- Insulates a 16 mm copper rod where it passes through the wall of a 10 kV oil tank, and takes a screened 200 A plug-in elbow. 1,800 a year.
- Datum: the outer face of the 3 mm steel panel. Its hole is 65 mm.
- Rod: full diameter from 75 mm inside, where a lead is bolted on, to 103 mm outside.
- Elbow, interface A: a cone from 32.5 to 31 mm across, between 55 and 103 mm out, behind a 48.5 mm collar.
- Round the hole lies a ring 6 mm thick with an 89 mm bore. A gasket 63 mm inside and 88 mm outside is squeezed to 3.2 mm.
- A clamp plate presses from 15 mm out. Its opening is 60.4 mm round with flats 52.4 mm apart, and the elbow's 4 mm wire hooks under it.
- 75 kV impulse; oil at 28 kPa inside, air at −25 to 40 °C outside.

One body has to be insulator, oil seal and plug.

- **Process:** epoxy is cast round the rod under pressure, which leaves no gap along the metal for oil or discharges. At 1,800 a year a split mould pays, and it also forms the cone.
- **Through the panel:** the shank is 63 mm across, so 23.5 mm of resin surrounds the rod. Taken as a coaxial gap, 75 kV gives 75 / (8 × ln(31.5 / 8)) = 6.8 kV/mm at the rod. The impulse test must confirm it.
- **In the oil:** the tail tapers to 40 mm. The way over its surface from the rod to the panel is 12 + 61 + 12 = 85 mm.
- **Flange:** 88 mm across, so the ring centres it. Its top stands 9 mm above the ring, which leaves room for the wire's hooks.
- **Neck:** 60 mm with flats 52 mm apart. The clamp holds these, so the bushing can't turn while the lead's nut is tightened.

The model, in OpenSCAD:

```openscad
// HV bushing.

$fn = 96;

GASKET_T = 3.2;
SPIGOT_L = 15;
WELL_HOLE = 65;
HV_FLANGE_D = 88;
HV_FLANGE_Z = 15;
HV_NECK_D = 60;
HV_NECK_FLATS = 52;
HV_IN = 75;
HV_TAIL_D = 40;
CONE_Z = 55;
CONE_L = 48;
CONE_FOOT = 32.5;
CONE_TIP = 31;
CONE_COLLAR = 48.5;
CONE_COLLAR_L = 15;
HV_ROD_D = 16;
SIDES = [-1, 1];

// Epoxy cast round its rod, with outer cone A for a 200 A elbow.
module hv_bushing() {
    tip = CONE_Z + CONE_L;
    neck_end = CONE_Z - CONE_COLLAR_L;
    shank = WELL_HOLE / 2 - 1;

    // Half section (radius, z)
    inside = [
        [HV_ROD_D / 2, -HV_IN],
        [HV_TAIL_D / 2, -HV_IN],
        [shank, -SPIGOT_L],
        [shank, GASKET_T]
    ];
    flange = [
        [HV_FLANGE_D / 2, GASKET_T],
        [HV_FLANGE_D / 2, HV_FLANGE_Z],
        [HV_NECK_D / 2, HV_FLANGE_Z],
        [HV_NECK_D / 2, neck_end]
    ];
    cone = [
        [CONE_COLLAR / 2, neck_end],
        [CONE_COLLAR / 2, CONE_Z],
        [CONE_FOOT / 2, CONE_Z],
        [CONE_TIP / 2, tip],
        [HV_ROD_D / 2, tip]
    ];

    difference() {
        rotate_extrude()
            polygon(concat(inside, flange, cone));

        // the clamp keys on these flats
        for (s = SIDES)
            translate([s * HV_NECK_FLATS, 0, HV_FLANGE_Z + CONE_Z / 2])
                cube([HV_NECK_FLATS, HV_NECK_D, CONE_Z], center = true);
    }
}

hv_bushing();
```
